Two jobs under a flip-top table call for the same cross pin: one carries a hand paddle that turns on it, the other a rubber stop sleeve that meets the leg when the top stands upright. In both places it passes through 10.3 mm holes in the two cheeks of a steel bracket, whose outer faces are 70 mm apart, and it may stand out up to 8 mm beyond either; the paddle's bore is 10.3 mm, and the sleeve's 9.5 mm bore must grip. Pushing hard on the upright top loads the stop with 500 N between the cheeks, and 8,000 pins a year have to go in from one side and stay there.

At this number a headed blank beats turning from bar, so the pin is cold headed from 23MnB4 steel, hardened and zinc plated.

Its shank is 9.9 mm: 0.4 mm free in the cheeks and the paddle, and 0.4 mm tight in the rubber. A head 15 mm across and 3 mm thick stops it on one side. On the other, an 8 mm groove, 1.05 mm wide, starts 70.7 mm from the head and takes a standard E-clip, with 0.7 mm of end play over the bracket. A 3 mm tip backs the groove, and both ends are chamfered.

Even with the 500 N at mid-span, bending gives 500 x 67 / 4 / 95 = 88 MPa, far below what the steel takes.

The model, in FreeCAD:

```python
"""Pin. Stop pin and paddle pin; the head lies under z = 0."""

import FreeCAD as App
import Part
from FreeCAD import Vector

PIN_D = 9.9
PIN_HEAD_D = 15
PIN_HEAD_H = 3
PIN_TIP = 3
CLIP_D = 8
CLIP_T = 1
BRACKET_W = 70
CLIP_AT = BRACKET_W + 0.7  # from under a pin's head


def ring(outer, bore, height):
    return Part.makeCylinder(outer / 2, height).cut(Part.makeCylinder(bore / 2, height))


length = CLIP_AT + CLIP_T + PIN_TIP
head = Part.makeCylinder(PIN_HEAD_D / 2, PIN_HEAD_H, Vector(0, 0, -PIN_HEAD_H))
pin = head.fuse(Part.makeCylinder(PIN_D / 2, length))

end_edges = [
    e
    for e in pin.Edges
    if e.BoundBox.ZMax < -PIN_HEAD_H + 0.01 or e.BoundBox.ZMin > length - 0.01
]
pin = pin.makeChamfer(0.5, end_edges)
pin = pin.cut(ring(PIN_HEAD_D, CLIP_D, CLIP_T + 0.05).translated(Vector(0, 0, CLIP_AT)))

result = pin
Part.show(result)
```
